The upper end of a small upright motor needs a bearing mount that also clamps the stator down. It must hold the bearing true to the stator, because the air gap is only 0.4 mm.

Datum: the stator's top face, on the motor's axis.
- Stator: 62 mm round, 48 mm high. Two M4 × 80 screws pass through it, 27 mm either side of the axis, and need 8 mm of thread in the housing below.
- Bearing: 19 mm outside, from 21 to 27 mm up, with a 1 mm shim above it.
- Inside: windings to 25 mm radius and 10 mm up, but only to 21.5 mm radius within 11 mm of the line through the screws; a 41 mm fan turns between 11 and 19 mm.
- Housing walls: 37 mm from the axis, on the screws' sides.

The bearing brings up to 30 N sideways and 100 N upward. Warm, dry air. 5,000 yearly.

The loads are small; what matters is that two diameters share one axis. I die-cast an arch in A380 and bore the stator's register and the bearing's seat in one set-up.

The screws fix the height: 80 mm less 48 mm of stator and 8 mm of thread leaves 24 mm under their heads. The arch is 30 mm wide there, with a 9.6 mm boss round each screw, and it is open at both sides so the fan can move air.

Its legs stand outside 28.7 mm radius and the bosses outside 22.2 mm, clear of windings and fan, and reach 34.7 mm, clear of the walls. At the foot a lip 3 mm deep grips the stator's 62 mm outside.

The 19 mm seat runs up to a roof at 28 mm, which stops bearing and shim against the upward thrust. A boss rises to 30.5 mm, leaving 2.5 mm of roof, with a 13 mm hole through it.

The part in OpenSCAD (millimetres):

```openscad
// Motor bridge.

$fn = 192;

DRAFT = 1;
B607 = [7, 19, 6, 10.8];
MOTOR_SHIM = 1;
MOTOR_BEARING_Z = [35.7, 137];
STACK_Z = 68;
STACK_H = 48;
STATOR_R = 31;
TIE_Y = 27;
REGISTER = 3;
BRIDGE_H = 24;

seat = MOTOR_BEARING_Z[1] - STACK_Z - STACK_H;
roof = seat + B607[2] + MOTOR_SHIM;
r = B607[1] / 2;
top = roof + 2.5;
eps = 1;

// The (radius, z) section revolved about z.
module turned(points) {
    rotate_extrude() polygon(points);
}

// A round boss, d across at z = start, that narrows toward z = end.
module drafted(d, start, end, angle = DRAFT) {
    turned([
        [0, start],
        [d / 2, start],
        [d / 2 - abs(end - start) * tan(angle), end],
        [0, end]
    ]);
}

// A rectangle at z = 0 drawn down by h, its walls leaning in by the draft angle.
module tapered(size, h, angle = DRAFT) {
    inset = 2 * h * tan(angle);
    mirror([0, 0, 1])
        linear_extrude(height = h, scale = [1 - inset / size[0], 1 - inset / size[1]])
            square(size, center = true);
}

// A hole through the whole height.
module hole(radius) {
    translate([0, 0, -REGISTER - eps])
        cylinder(r = radius, h = top + REGISTER + 2 * eps);
}

// The motor's upper bearing mount, z = 0 on the stator.
module bridge_casting() {
    difference() {
        union() {
            intersection() {
                turned([
                    [0, BRIDGE_H],
                    [STATOR_R + 3.7, BRIDGE_H],
                    [STATOR_R + 3, -REGISTER],
                    [STATOR_R - 1.5, -REGISTER],
                    [STATOR_R - 2.3, seat],
                    [0, seat]
                ]);
                translate([0, 0, BRIDGE_H])
                    tapered([30, 80], BRIDGE_H + REGISTER, 3);
            }
            for (y = [-TIE_Y, TIE_Y])
                translate([0, y, 0]) drafted(9.6, BRIDGE_H - 1, -1);
            drafted(2 * r + 7, BRIDGE_H - 1, top, 2);
        }
        translate([0, 0, -REGISTER - eps])
            cylinder(r = STATOR_R, h = REGISTER + eps);
        translate([0, 0, seat - eps])
            cylinder(r = r, h = roof - seat + eps);
        hole(6.5);
    }
}

difference() {
    bridge_casting();
    for (y = [-TIE_Y, TIE_Y])
        translate([0, y, 0]) hole(2.25);
}
```
